A rail-running pallet shuttle has eight wheels, so we need 800 hubs a year. Please design the body inside the tyre.

The datum is the wheel's inner face. The finished wheel is 120 mm in diameter and 40 mm wide, with a bonded polyurethane tyre. It sits on a 25 mm axle with an 8 × 7 × 25 mm key, 4 mm deep in the axle. A 6205 bearing's inner ring ends 6 mm inboard of the datum; its abutment diameter is 31 mm. On the outside, a circlip groove starts 30.1 mm from the datum and the axle ends at 34 mm. A cover plate, 82 × 4 mm, closes the wheel flush, held by three M5 screws on a 31 mm radius.

A wheel carries 2.1 kN, or double at a bad rail joint, and may transmit 84 N m. Keep it light; mechanics change it with hand tools.

Low mass and a round shape point to 6061-T6 bar, turned. The alloy can bear the key: 84 N m at 12.5 mm radius is 6.7 kN, and over 17 × 3 mm of straight flank that is 132 MPa.

The rim is 106 mm in diameter, leaving 7 mm for the tyre. On the inside a 31 mm boss reaches 6 mm to the bearing and touches only its inner ring. The broached keyway cuts right through this boss, so the tool has a clear way out.

The bore ends 30 mm from the inner face, just short of the circlip. Outside it, a 44 mm recess gives room for the clip and its pliers. An 84 mm recess, 4 mm deep, takes the cover plate flush, with three tapped M5 holes in its floor. Paint stays off the bore and rim, where fit and bond matter.

CAD program (build123d, mm):

```python
"""Wheel hub."""

from collections import namedtuple
from math import cos, radians, sin
from build123d import *

BELLY_X = 447
PLATE_T = 8
OUTER_X = BELLY_X - PLATE_T
PITCH = {3: 0.5, 4: 0.7, 5: 0.8, 6: 1, 8: 1.25, 10: 1.5, 12: 1.5}  # of each thread; M12 has the fine pitch, the others the coarse one
Key = namedtuple("Key", "w h depth length")  # DIN 6885 A
KEY_8 = Key(8, 7, 4, 25)
WHEEL_W = 40
WHEEL_X = 467
HUB_D, HUB_BOSS_D, HUB_RECESS_D, HUB_SEAT = 106, 31, 44, 30  # the boss has the 6205's abutment diameter, and the keyway cuts right through it
CAP_D, CAP_T, CAP_SCREW_R = 82, 4, 31
Bearing = namedtuple("Bearing", "bore outside width split")
B6205 = Bearing(25, 52, 15, 33.6)
HOUSING_SEAT = 22
OUTER_SEAT_X = OUTER_X + HOUSING_SEAT - B6205.width
DOWN = (Align.CENTER, Align.CENTER, Align.MAX)
CUT = Mode.SUBTRACT


def circle_of(radius, angles):
    return [(radius * cos(radians(a)), radius * sin(radians(a))) for a in angles]


def drilled(places, d, depth):
    with Locations(*places):
        Cylinder(d / 2, depth, align=DOWN, mode=CUT)


def tapped(places, d, depth):
    """A blind thread, with its core hole three pitches deeper."""
    drilled(places, d, depth)
    drilled(places, d - PITCH[d], depth + 3 * PITCH[d])


def block(x0, x1, y0, y1, z0, z1, mode=Mode.ADD):
    with Locations(((x0 + x1) / 2, (y0 + y1) / 2, (z0 + z1) / 2)):
        Box(abs(x1 - x0), abs(y1 - y0), abs(z1 - z0), mode=mode)


def section(points, rounds=()):
    """Half the section of a turned piece: (radius, z) corners, and (corner, radius) for those that are rounded."""
    with BuildSketch(Plane.XZ) as sketch:
        with BuildLine():
            Polyline(*points, close=True)
        make_face()
        for corner, radius in rounds:
            fillet(sketch.vertices().sort_by_distance((*corner, 0))[0], radius)
    return sketch.sketch


def keyway(key, d, z0, z1):
    block(0, d / 2 + key.h - key.depth + 0.3, -key.w / 2 - 0.01, key.w / 2 + 0.01, z0, z1, CUT)


CAP_SCREWS = circle_of(CAP_SCREW_R, (0, 120, 240))


def hub_outline():
    bore_r, boss, face = B6205.bore / 2, OUTER_SEAT_X + B6205.width - WHEEL_X, WHEEL_W - CAP_T
    return [(bore_r + 0.5, boss), (HUB_BOSS_D / 2, boss), (HUB_BOSS_D / 2, 0), (HUB_D / 2, 0), (HUB_D / 2, WHEEL_W), (CAP_D / 2 + 1, WHEEL_W), (CAP_D / 2 + 1, face),
            (HUB_RECESS_D / 2, face), (HUB_RECESS_D / 2, HUB_SEAT), (bore_r, HUB_SEAT), (bore_r, boss + 0.5)]


with BuildPart() as part:
    revolve(section(hub_outline()), Axis.Z)
    keyway(KEY_8, B6205.bore, -WHEEL_W, HUB_SEAT)
    tapped([(x, y, WHEEL_W - CAP_T) for x, y in CAP_SCREWS], 5, 11)

result = part.part
```
